- Function: takes the turning moment of a prosthetic elbow from its output tang to the forearm frame, without backlash.
- Datum: the elbow axis, with x along the forearm; heights are from the seat on which the part lies.
- Tang: 15 mm square with 1.5 mm corner radii, slightly tapered, solid inside, ending 4.8 mm above the seat.
- An M4 screw on the axis, with an 18 mm washer, must hold the part down.
- Frame: an M4 nut at x = 36, with a 9 mm spacer up to the seat.
- Worst moment: 19.3 N m either way, when someone pushes on the hand.
- It comes off for service, and sits under clothing.
- 300 a year.

A square hole with working clearance would rattle at every change of direction, so this part clamps. The hole is 15 mm square, and a 1 mm slit runs from it to the end of a tail 19 mm behind the axis. An M2.5 screw crosses the slit at x = −15.5, clear on one side and tapped on the other.

At the frame's screw the moment becomes 19.3 / 0.036 = 536 N. The strap is 13 mm wide and 5 mm thick. Where it joins the hub, 24 mm from the screw, that bends it to about 92 MPa, low for 7075-T6. The 27 mm hub leaves 6 mm beside the tang's flats and 3.5 mm at its corners.

With 5 mm of thickness the strap stands 0.2 mm above the tang, so the washer presses on the strap and not on the tang's end.

The outline is flat, so it is laser-cut from plate. Its upper edge is chamfered next; the cross hole and the slit follow with the part on edge.

Left square from the cut, the strap's edges would catch and wear the clothing over it. So the outline's upper edge has a 0.5 mm chamfer, and all other edges are deburred. A much larger chamfer would take the seat from under the clamp screw's head, which is 4.5 mm wide on a 5 mm side.

CAD program (FreeCAD, mm):

```python
"""Drive strap. Clamps the tang, and carries its torque to the forearm frame."""

import math

import FreeCAD as App
import Part
from FreeCAD import Vector

CLEAR = {2: 2.4, 2.5: 2.9, 3: 3.4, 4: 4.5}  # ISO 273 medium
TANG = 15
TANG_R = 1.5
STRAP_T, STRAP_L, STRAP_W, STRAP_HUB_D, STRAP_TAIL, STRAP_SCREW_X = 5, 43, 13, 27, 19, 36
STRAP_SLIT = 1
STRAP_CLAMP_X = -15.5
STRAP_EDGE = 0.5  # chamfer of the outline's upper edge, which lies under clothing; deburr all others


def arc(centre, start, end):
    """The shorter arc about centre, from start to end."""
    a, b = start - centre, end - centre
    middle = centre + (a + b).normalize() * a.Length
    return Part.Arc(start, middle, end).toShape()


def line(start, end):
    return Part.LineSegment(start, end).toShape()


def strap_plan():
    w = STRAP_W / 2
    hub_r = STRAP_HUB_D / 2
    end_r, neck_r, tail_r = w - 1, 2, 1
    # the neck fillets touch the hub from outside, and the strap's long sides
    neck_y = w + neck_r
    neck_x = math.sqrt((hub_r + neck_r) ** 2 - neck_y ** 2)
    k = hub_r / (hub_r + neck_r)

    sides = []
    for s in (1, -1):
        end = Vector(STRAP_L - end_r, s * w, 0)
        front = Vector(neck_x, s * w, 0)
        hub_front = Vector(k * neck_x, s * k * neck_y, 0)
        hub_back = Vector(-k * neck_x, s * k * neck_y, 0)
        back = Vector(-neck_x, s * w, 0)
        tail = Vector(-STRAP_TAIL + tail_r, s * w, 0)
        sides.append([
            arc(Vector(STRAP_L - end_r, s * (w - end_r), 0), Vector(STRAP_L, s * (w - end_r), 0), end),
            line(end, front),
            arc(Vector(neck_x, s * neck_y, 0), front, hub_front),
            arc(Vector(0, 0, 0), hub_front, hub_back),
            arc(Vector(-neck_x, s * neck_y, 0), hub_back, back),
            line(back, tail),
            arc(Vector(-STRAP_TAIL + tail_r, s * (w - tail_r), 0), tail, Vector(-STRAP_TAIL, s * (w - tail_r), 0)),
        ])
    left, right = sides
    tail_end = line(Vector(-STRAP_TAIL, w - tail_r, 0), Vector(-STRAP_TAIL, -(w - tail_r), 0))
    front_end = line(Vector(STRAP_L, -(w - end_r), 0), Vector(STRAP_L, w - end_r, 0))
    return Part.Face(Part.Wire(left + [tail_end] + right[::-1] + [front_end]))


strap = strap_plan().extrude(Vector(0, 0, STRAP_T))
strap = strap.makeChamfer(STRAP_EDGE, [e for e in strap.Edges if e.CenterOfMass.z > STRAP_T - 0.01])

tang = Part.makeBox(TANG, TANG, STRAP_T, Vector(-TANG / 2, -TANG / 2, 0))
tang = tang.makeFillet(TANG_R, [e for e in tang.Edges if abs(e.CenterOfMass.z - STRAP_T / 2) < 0.01])
strap = strap.cut(tang)
strap = strap.cut(Part.makeCylinder(CLEAR[4] / 2, STRAP_T, Vector(STRAP_SCREW_X, 0, 0)))

strap = strap.cut(Part.makeBox(2 * STRAP_TAIL, STRAP_SLIT, STRAP_T, Vector(-2 * STRAP_TAIL, -STRAP_SLIT / 2, 0)))
clamp = Vector(STRAP_CLAMP_X, 0, STRAP_T / 2)
strap = strap.cut(Part.makeCylinder(CLEAR[2.5] / 2, STRAP_HUB_D, clamp, Vector(0, 1, 0)))
strap = strap.cut(Part.makeCylinder(2.5 / 2, STRAP_HUB_D, clamp, Vector(0, -1, 0)))

result = strap
Part.show(result)
```
